A small air-cooled router spindle is driven by a two-pole induction motor. This part carries the three-phase winding and closes the magnetic path round the rotor.

- Rotor: 26.5 mm across and 75 mm long, turning at up to 24,000 rpm. Leave 0.25 mm of air a side.
- Housing: aluminium, with a 50 mm H6 bore. The part's rear face (the datum) stops on a 49 mm shoulder.
- The joint must carry 0.34 N m with the housing 50 K above the room.
- Room: the nose begins 97.5 mm ahead of the datum, and the coil ends need 20 mm beyond each end of the part.
- Winding: 80 turns a phase of 0.8 mm wire, 127 V a phase at 400 Hz, drawn in from the bore.
- Copper may fill at most half of each slot, which also takes 0.2 mm insulation.
- Number: 3,000 a year, one per spindle.

At 400 Hz eddy currents would overheat a solid core. It is therefore a 75 mm stack of 0.35 mm M270-35A sheets, stamped and interlocked in the die.

Twelve slots give each phase two slots a pole. Each slot holds 3 x 80 x 2 / 12 = 40 wires, or 20 mm² of copper in 48 mm². The 1.8 mm mouths let the 0.8 mm wire in.

The flux is about 127 / (4.44 x 400 x 80 x 0.97) = 0.92 mWb. Half of it passes each side of the yoke, which is 3.8 mm at its thinnest: 0.46 mWb / (3.8 x 75 mm²) = 1.6 T. The teeth have parallel sides, 2.1 mm apart, so the iron works evenly along them. 

The 27 mm bore leaves the air gap asked for. The outside is 50.08 mm, shrunk into the heated housing; 50 K of warming takes about 0.03 mm of the 0.08 mm grip.

CAD program (CadQuery, mm):

```python
"""Stator core."""

from math import cos, radians, tan
import cadquery as cq

STATOR_BORE = 50
CORE_L = 75
STATOR_ID = 27
STATOR_GRIP = 0.08
SLOTS, TOOTH, SLOT_IN, SLOT_OUT, SLOT_R, SLOT_MOUTH = 12, 2.1, 14.1, 21, 1.2, 1.8
STATOR_OD = STATOR_BORE + STATOR_GRIP


def slope(angle):
    return tan(radians(angle))


SLOT_LEAN = 180 / SLOTS


def slot_flank(r):
    """Half the width of a stator slot at r, between parallel-sided teeth."""
    return r * slope(SLOT_LEAN) - (TOOTH / 2) / cos(radians(SLOT_LEAN))


near, far = [(r, slot_flank(r)) for r in (SLOT_IN, SLOT_OUT)]
mouth = cq.Workplane("XY").center(SLOT_IN, 0).rect(3, SLOT_MOUTH).extrude(CORE_L)
slot = (
    cq.Workplane("XY")
    .polyline([(near[0], -near[1]), (far[0], -far[1]), far, near])
    .close()
    .extrude(CORE_L)
    .edges("|Z")
    .fillet(SLOT_R)
    .union(mouth)
)

core = cq.Workplane("XY").circle(STATOR_OD / 2).circle(STATOR_ID / 2).extrude(CORE_L)
for i in range(SLOTS):
    core = core.cut(slot.rotate((0, 0, 0), (0, 0, 1), i * 360 / SLOTS))

result = core
```
